Two small pumps, 0.4 kg each, hang beneath the sloping rear face of a drone's polyethylene tank. The tank's few threads do not match the pumps' feet, so a piece is needed between them.

Datum: the middle of the four tank threads, on the flat slope; x across, y up the slope. The threads are M5 at (±50, ±42). Each pump has one foot, 16 × 72 mm, at x = ±80, with two 4.5 mm holes at y = ±31. The foot is 6.6 mm thick, and the pump body reaches inward over the middle, 2 mm above the foot's underside. A level sensor 24 mm wide sits at (0, -78) and must stay free.

The tank grows and shrinks far more with heat than metal does, over 0 to 40 °C. Leaks, spray and vibration are normal. Pumps are changed often, from outside, with the tank full. 300 a year.

All the mounting faces are flat and parallel, so a flat plate does the job: 180 × 102 mm of 5052 sheet, laser-cut, with nothing to bend.

The pumps screw into M4 threads in the plate itself, so they come off without touching the tank. That sets the thickness at 4 mm, one screw diameter, of which the M4 × 10 screws use 3.4 mm. It also keeps nuts from standing against the tank's wall.

Over 100 mm and 40 °C, polyethylene moves about 0.5 mm more than aluminium. The tank holes are therefore 6.6 mm for M5 screws, which leaves 0.8 mm each way. The middle carries nothing, so a 110 × 56 mm window saves about 66 g and leaves strips 23 mm wide along the tank screws. The lower edge ends 51 mm below the datum, 15 mm short of the sensor.

The model, in OpenSCAD:

```openscad
// Pump plate. The origin lies on the tank's slope, 100 mm below the middle of the four tank threads, which is at y = 100; z points out of the tank.

$fn = 96;

BOTH = [1, -1];
PLATE_NUTS = [for (sx = BOTH, y = [58, 142]) [sx * 50, y]];
PUMP_S = 100;
PUMP_X = 24;
PUMP_PLATE = 4;
PUMP_SCREWS = [for (s = BOTH) [56, s * 31]];

module oblong(w, h, radius, at = [0, 0]) {
    translate(at)
        offset(r = radius)
            square([w - 2 * radius, h - 2 * radius], center = true);
}

module holes(spots, d) {
    for (p = spots)
        translate(p)
            circle(d = d);
}

linear_extrude(PUMP_PLATE)
    difference() {
        oblong(180, 102, 10, [0, PUMP_S]);
        oblong(110, 56, 8, [0, PUMP_S]);
        holes(PLATE_NUTS, 6.6);  // wide, as the tank grows more with heat
        holes([for (s = BOTH, p = PUMP_SCREWS) [s * (PUMP_X + p[0]), PUMP_S + p[1]]], 4);
    }
```
